- Centres a motor in an actuator's frame and lets the fitter set the gear mesh, once, before the motor is bolted on.
- Frame: round seat 24 mm across and 3.2 mm deep, open toward the motor. Datum: the seat's axis and floor.
- Motor: pilot 21.98 mm across, reaching from the seat's mouth to 1.2 mm above its floor. In the middle of the adjustment its axis lies 0.1 mm to one side of the seat's.
- Adjustment: 0.1 mm toward the gear and 0.1 mm away from it.
- A flat gasket 21 mm across lies on the floor inside.
- Mesh force: 133 N across the axis. The setting is then locked for good.
- 5,000 a year.

Between a 24 mm seat and a 22 mm pilot there is 1 mm of wall, enough for an eccentric and little else. With the bore 0.1 mm off centre, a quarter turn either way from the middle gives the 0.1 mm asked for. The wall then runs from 0.89 to 1.09 mm.

The outside is 23.98 mm, so the ring turns in its seat with 0.02 mm of play, which retaining compound later fills. At 3 mm high it stays 0.2 mm below the frame's face, so the motor can't clamp it. Between the lead-ins the pilot still bears on 1.2 mm of it: 133 N over 22 × 1.2 mm is 5 MPa.

Two slots across the top, 2 wide and 0.8 deep, take a spanner. Free-cutting steel is turned, bored off centre and slotted on the end of the bar, and parted last, since the thin ring would bend in a chuck.

The part in CadQuery (millimetres):

```python
"""Eccentric ring. Stands on the floor of the motor's seat, about its own outside; a spanner in its two slots turns it."""

import cadquery as cq

LEAD_IN = 0.3  # at the bore's mouth and round the foot
ECCENTRIC_D, ECCENTRIC_HEIGHT, ECCENTRIC_THROW, ECCENTRIC_SLOT, PILOT_FIT = 24, 3, 0.1, (2, 0.8), 0.02  # the ring round the motor's pilot, which sets the mesh
PILOT_D = 22

r, (width, depth) = (ECCENTRIC_D - PILOT_FIT) / 2, ECCENTRIC_SLOT

result = (
    cq.Workplane("XY")
    .circle(r)
    .extrude(ECCENTRIC_HEIGHT)
    .faces("<Z")
    .edges()
    .chamfer(LEAD_IN)
    .faces(">Z")
    .workplane(origin=(ECCENTRIC_THROW, 0, 0))
    .hole(PILOT_D)
    .faces(">Z")
    .edges(cq.selectors.RadiusNthSelector(0))
    .chamfer(LEAD_IN)
    .faces(">Z")
    .workplane(origin=(0, 0, 0))
    .rect(2 * ECCENTRIC_D, width)
    .cutBlind(-depth)
)
```
